Two of these hold down the lid of a portable outdoor box, so 6,000 a year are needed; each turns on a 3 mm pin in the lid, from whose centre y runs toward the box and z up. The lid has cheeks 21 mm apart, a 2 mm rib at mid-width that fills y above -3 up to z 3, and a ledge at z -3 from y 4.5 inward that can stop the opened latch; the base offers a front face at y -3 and edges to pull up on at z -15, from y -0.5 to 1 and from 4.6 to 7, with a recess 3 mm deep behind the second and a wall at y 10.5. It holds 45 N, should work with 10 to 40 N from a finger, survives a 50 N pull at full opening, and must stay where it is put while the lid moves.

Lever, hook and spring can be one moulding in PC-ABS. Its profile is constant along the pin apart from draft, so the mould opens that way and the hook is no undercut. A slide forms the slot for the lid's rib.

The hook tapers from 2.3 to 1.4 mm so that it bends while a 1.1 mm bead passes the second edge and snaps up behind it. At 45 N, 10 mm from its root, it sees 450/16.4 = 27 MPa, with the draft counted.

The tail reaches 37 mm below the pin for leverage. The lever is 4 mm thick where 50 N at the tail bends it most; beside the slot's floor that gives about 37 MPa. A heel behind the pin meets the lid's ledge at 52 degrees.

A seat of 4.6 mm takes a 2.8 x 1 mm O-ring. The gap round the pin is 0.8 mm, so the ring is squeezed by 20% and brakes the latch.

The part in FreeCAD (millimetres):

```python
"""Latch. About its pin. The hook bends as its bead snaps behind the skirt of the base's flange."""

from math import radians, sin, tan
import FreeCAD as App
import Part
from FreeCAD import Vector

DRAFT = 1
RIB_DRAFT = 0.6
FLANGE_H = 6
LATCH_W = 20.4
LATCH_END = 2.5
LATCH_TOP = 5
LATCH_TAIL = 37
LATCH_T = 4  # between the cheeks, where a finger's 50 N against the stop bends it most
PIVOT_Y, PIVOT_Z, LATCH_FACE = -54.5, 9, -61.5
CHEEK_R = 4
SLOT_W = 2.6
KNUCKLE = 3.6
HEEL_Y = 7
HEEL_Z = 4
HOOK_T, HOOK_END, HOOK_TIP = 2.3, 1.4, 9.5
BEAD_Y, BEAD_H, BEAD_SLOPE, BEAD_TOP = 7.1, 1.1, 56, 0.5  # about 17 N at the tail shut a latch, and 30 N open it
HOOK_Z, LATCH_BACK = -PIVOT_Z - FLANGE_H, LATCH_FACE + LATCH_T - PIVOT_Y
LATCH_BORE = 3.2
RING_SEAT = 4.6
RING_DEPTH = 1.5


def lean(height, draft=DRAFT):
    """How far a drafted wall leans in over a height."""
    return height * tan(radians(draft))


def latch_slot(height):
    """The slot between a latch's two knuckles, from its floor upward."""
    top = SLOT_W / 2 + lean(height, RIB_DRAFT)
    floor = -KNUCKLE - 0.6
    corners = [(-SLOT_W / 2, 0), (SLOT_W / 2, 0), (top, height), (-top, height), (-SLOT_W / 2, 0)]
    profile = Part.makePolygon([Vector(x, -HEEL_Y - 2, floor + z) for x, z in corners])
    return Part.Face(profile).extrude(Vector(0, 2 * (HEEL_Y + 2), 0))


def rounded_outline(points, radii):
    """A closed wire through (y, z) points, with an arc at each corner that has a radius."""
    corners = [Vector(0, y, z) for y, z in points]
    arcs, starts, ends = [], [], []
    for i, corner in enumerate(corners):
        radius = radii.get(points[i], 0)
        if not radius:
            arcs.append(None)
            starts.append(corner)
            ends.append(corner)
            continue
        before = (corners[i - 1] - corner).normalize()
        after = (corners[(i + 1) % len(corners)] - corner).normalize()
        half_angle = before.getAngle(after) / 2
        setback = radius / tan(half_angle)
        start, end = corner + before * setback, corner + after * setback
        middle = corner + (before + after).normalize() * (radius / sin(half_angle) - radius)
        arcs.append(Part.Arc(start, middle, end).toShape())
        starts.append(start)
        ends.append(end)
    edges = []
    for i, arc in enumerate(arcs):
        if arc:
            edges.append(arc)
        edges.append(Part.LineSegment(ends[i], starts[(i + 1) % len(starts)]).toShape())
    return Part.Wire(edges)


face, under, bead = LATCH_FACE - PIVOT_Y, HOOK_Z - HOOK_T, HOOK_Z + BEAD_H
crest = BEAD_Y + BEAD_H / tan(radians(BEAD_SLOPE))
points = [
    (face, LATCH_TOP), (face, -LATCH_TAIL), (face + LATCH_END, -LATCH_TAIL), (LATCH_BACK, under),
    (HOOK_TIP, HOOK_Z - HOOK_END), (HOOK_TIP, HOOK_Z), (crest + BEAD_TOP, bead), (crest, bead), (BEAD_Y, HOOK_Z),
    (LATCH_BACK, HOOK_Z), (LATCH_BACK, -KNUCKLE), (KNUCKLE, -KNUCKLE), (KNUCKLE, 1),
    (HEEL_Y, HEEL_Z), (HEEL_Y, LATCH_TOP),
]
radii = {
    (face, LATCH_TOP): CHEEK_R, (KNUCKLE, -KNUCKLE): 3, (LATCH_BACK, under): 1,
    (LATCH_BACK, HOOK_Z): 0.8, (LATCH_BACK, -KNUCKLE): 0.5,
    (face, -LATCH_TAIL): 0.6, (face + LATCH_END, -LATCH_TAIL): 0.6,
}

# Half of the latch, its walls drafted from the middle to the end
outline = rounded_outline(points, radii)
end = outline.makeOffset2D(-lean(LATCH_W / 2, RIB_DRAFT), join=2).Wires[0].translated(Vector(LATCH_W / 2, 0, 0))
half = Part.makeLoft([outline, end], True, True)
bore = Part.makeCone(
    LATCH_BORE / 2, LATCH_BORE / 2 + lean(LATCH_W / 2, RIB_DRAFT), LATCH_W / 2,
    Vector(0, 0, 0), Vector(1, 0, 0),
)
ring_seat = Part.makeCylinder(RING_SEAT / 2, RING_DEPTH, Vector(-LATCH_W / 2, 0, 0), Vector(1, 0, 0))

half = half.cut(bore)
latch = half.fuse(half.mirror(Vector(0, 0, 0), Vector(1, 0, 0))).removeSplitter()
result = latch.cut(ring_seat).cut(latch_slot(2 * LATCH_TOP)).removeSplitter()
Part.show(result)
```
